- Turning body of a rotary coupling, clamped to a furnace tube by a KF40 flange to ISO 2861; up to 60 rpm either way.
- It centres two bearings and a magnetic seal on a standing shaft. The seal's radial gap is only 0.1 mm.
- Contents, in mm from the flange's sealing face:
  - felt ring, 31 x 2, wiping a 24.5 spout: 4 to 6
  - 6804 bearing, 32 outside: 7.7 to 14.7
  - spacer, 31.9: 14.7 to 16.7
  - two magnetic pole rings, 36.97, with a magnet between; their O-rings stand 37.7 across: 16.7 to 41.5
  - spacer, 36.9: 41.5 to 43.5
  - 6805 bearing, 37 outside: 43.5 to 50.5
- A cap, threaded M44 x 1 inside from 43.5 to 49, clamps this stack.
- Knocks: 20.5 N m over bearing centres 35.8 mm apart, so 570 N at each.
- 300 a year, for 0.01 mbar to 1.5 bar and 0 to 80 °C.

A magnetic housing would bridge the two pole rings and draw the field away from the gap. I therefore use 304, turned from bar. The 37 and 32 mm seats are ground in one holding, because any error between them comes off the 0.1 mm gap.

The cap must clamp the stack and nothing else. The body is 50 mm long, so the rear bearing stands 0.5 mm proud of it. The step between the bores lies 0.5 mm beyond the last pole ring. The force then runs through the stack to the shoulder behind the 6804, which is open to 29.5 mm and bears only on the outer ring.

The open end starts at 38 mm and narrows to 37 mm, which leads the O-rings in uncut. A 30.5 mm groove holds the felt, and the 27 mm throat clears the spout by 1.25 mm.

The outside is 44.5 mm, which leaves the clamp 5.25 mm of the flange's 15 degree back. In the 3.75 mm wall, 20.5 N m on 4,500 mm³ makes only 5 MPa.

The part in CadQuery (millimetres):

```python
"""Housing. z runs from the open end, at 0, to the flange's sealing face, at 50.

The names in _AT, and STACK_END, are places along the whole coupling, where that face is at 67.
"""

import math
import cadquery as cq

EDGE = 0.3  # broken edges
KF40_D, KF40_RECESS = 55, 41.2
KF_RIM, KF_DEPTH, KF_TAPER = 3, 2.5, 15
CAP_AT = 13.5
KF40_AT = 67
BEARING_D = 37
BEARING_L = 7
FRONT_D = 32
FRONT_SHOULDER_D = 29.5
SPACER_L, UNDERCUT_W, UNDERCUT_DEPTH = 2, 1, 0.2
HOUSING_D, THROAT_D = 44.5, 27
CAP_WALL = 3
CAP_THREAD_D = 44
CAP_PITCH = 1
CAP_THREAD_L = 7
PROUD = 0.5  # the stack stands clear of the housing's end and step, so that the cap clamps it
LEAD_IN_D, LEAD_IN_L = 38, 1.4  # for the O-rings
FELT_T = 2
FELT_GROOVE_D, FRONT_WALL = 30.5, 1.5  # 14% squeeze
MAGNET_L = 6
TEETH = 8
TOOTH_W = 0.3
GROOVE_W = 1
TOOTH_PITCH = TOOTH_W + GROOVE_W
POLE_L = TEETH * TOOTH_PITCH - GROOVE_W
STACK_AT = CAP_AT + CAP_WALL
LAND_AT = STACK_AT + BEARING_L
MAGNET_AT = LAND_AT + SPACER_L + POLE_L
POLES_AT = (MAGNET_AT - POLE_L, MAGNET_AT + MAGNET_L)
FRONT_AT = POLES_AT[1] + POLE_L + SPACER_L
STACK_END = FRONT_AT + BEARING_L
HOUSING_AT = STACK_AT + PROUD
HOUSING_L = KF40_AT - HOUSING_AT
STEP_DEPTH, SHOULDER_DEPTH = FRONT_AT - SPACER_L + PROUD - HOUSING_AT, STACK_END - HOUSING_AT
FELT_DEPTH = HOUSING_L - KF_DEPTH - FRONT_WALL - FELT_T


def rod(d, start, end):
    return cq.Workplane("XY", origin=(0, 0, start)).circle(d / 2).extrude(end - start)


def turned(*points):
    """Revolves (diameter, height) points about the z axis."""
    outline = [(0, points[0][1]), *[(d / 2, z) for d, z in points], (0, points[-1][1])]
    return cq.Workplane("XZ").polyline(outline).close().revolve(360, (0, 0, 0), (0, 1, 0))


def rims(piece, *places):
    """The round edges at these (diameter, height) places."""
    return piece.edges("%CIRCLE").filter(
        lambda e: any(abs(2 * e.radius() - d) + abs(e.Center().z - z) < 0.001 for d, z in places)
    )


def kf_hub(flange_d, tube_d):
    """A KF flange's thickness where its back meets the tube."""
    return KF_RIM + (flange_d - tube_d) / 2 * math.tan(math.radians(KF_TAPER))


hub = HOUSING_L - kf_hub(KF40_D, HOUSING_D)
housing = (
    rod(CAP_THREAD_D, 0, CAP_THREAD_L)
    .union(turned((HOUSING_D, CAP_THREAD_L), (HOUSING_D, hub), (KF40_D, HOUSING_L - KF_RIM), (KF40_D, HOUSING_L)))
    .cut(rod(THROAT_D, 0, HOUSING_L))
    .cut(rod(KF40_RECESS, HOUSING_L - KF_DEPTH, HOUSING_L))  # takes the KF40 centring ring
    .cut(turned((LEAD_IN_D, 0), (BEARING_D, LEAD_IN_L), (BEARING_D, STEP_DEPTH)))
    .cut(rod(FRONT_D, 0, SHOULDER_DEPTH))
    .cut(rod(FRONT_D + 2 * UNDERCUT_DEPTH, SHOULDER_DEPTH - UNDERCUT_W, SHOULDER_DEPTH))
    .cut(rod(FRONT_SHOULDER_D, 0, SHOULDER_DEPTH + PROUD))  # clears the bearing's shield
    .cut(rod(FELT_GROOVE_D, FELT_DEPTH, FELT_DEPTH + FELT_T))
)
housing = rims(housing, (CAP_THREAD_D, 0)).chamfer(0.7 * CAP_PITCH)
housing = rims(housing, (KF40_D, HOUSING_L), (KF40_RECESS, HOUSING_L), (FRONT_D, STEP_DEPTH)).chamfer(EDGE)

result = housing
```
